Three belt axes in the robot each have an idler wheel at the far end. One pin design should carry the wheel in all three places: 900 a year.

Take z = 0 as the top of the floor that the pin stands on. The floor has an 8 mm bore and is 8 mm thick at two axes but only 5 mm at the third; a washer, 1.6 mm thick, and an M6 lock nut, 7 mm high, fit underneath, and there must be no more than 12 mm below the thicker floor. The wheel occupies z = 1.5 to 19.5 and runs on two 6 x 13 x 5 mm bearings with an 8 mm spacer between them. Their inner rings are 8.2 mm across at the face. The belt pulls at z = 10.5, with 76 N in normal running and up to 250 N if a motor stalls. The wheel must come off for a new bearing without removing the pin.

The thin floor sets the press fit: the 8.03 mm seat is only 4.1 mm long, so it stays inside 5 mm as well as 8 mm. Below it the M6 thread starts at z = -5.5, above the washer's lower face in either place, so that the nut can tighten, and ends at z = -18, 10 mm below the thick floor.

An 11 mm collar rests on the floor, so the nut pulls the pin upright. On top of it a step of 8 mm diameter, 0.4 mm high, touches the lower inner ring alone. The 6 mm journal follows, with a groove for a 5 mm snap clip that leaves 0.2 mm of end play. Pull the clip, and the wheel lifts off.

At a stall the journal's root sees 250 N x 9 mm / 21.2 mm³ = 106 MPa, which suits C45 steel. All of it is round, so it is turned from bar, with the thread cut in a second holding, and blackened.

The model, in CadQuery:

```python
"""Idler pin."""

import cadquery as cq

FLOOR = 8
BELT_Z = 18.5
BELT_W = 15
WHEEL_W = BELT_W + 3
WHEEL_Z, PIN_THREAD = BELT_Z - WHEEL_W / 2, (-18, -5.5)


def turned(profile):
    """A body of revolution about z, from a closed outline of (diameter, z)."""
    return (
        cq.Workplane("XZ")
        .polyline([(d / 2, z) for d, z in profile])
        .close()
        .revolve(360, (0, 0, 0), (0, 1, 0))
    )


seat = WHEEL_Z - FLOOR
groove = seat + WHEEL_W + 0.2
result = turned([(0, PIN_THREAD[0]), (5, PIN_THREAD[0]), (6, PIN_THREAD[0] + 0.5), (6, -4.5), (7.4, -4.5), (8.03, -4.1), (8.03, 0),
                 (11, 0), (11, seat - 0.4), (8, seat - 0.4), (8, seat), (6, seat), (6, groove),
                 (5, groove), (5, groove + 0.75), (6, groove + 0.75), (6, groove + 2.4), (5.2, groove + 2.8), (0, groove + 2.8)])
```
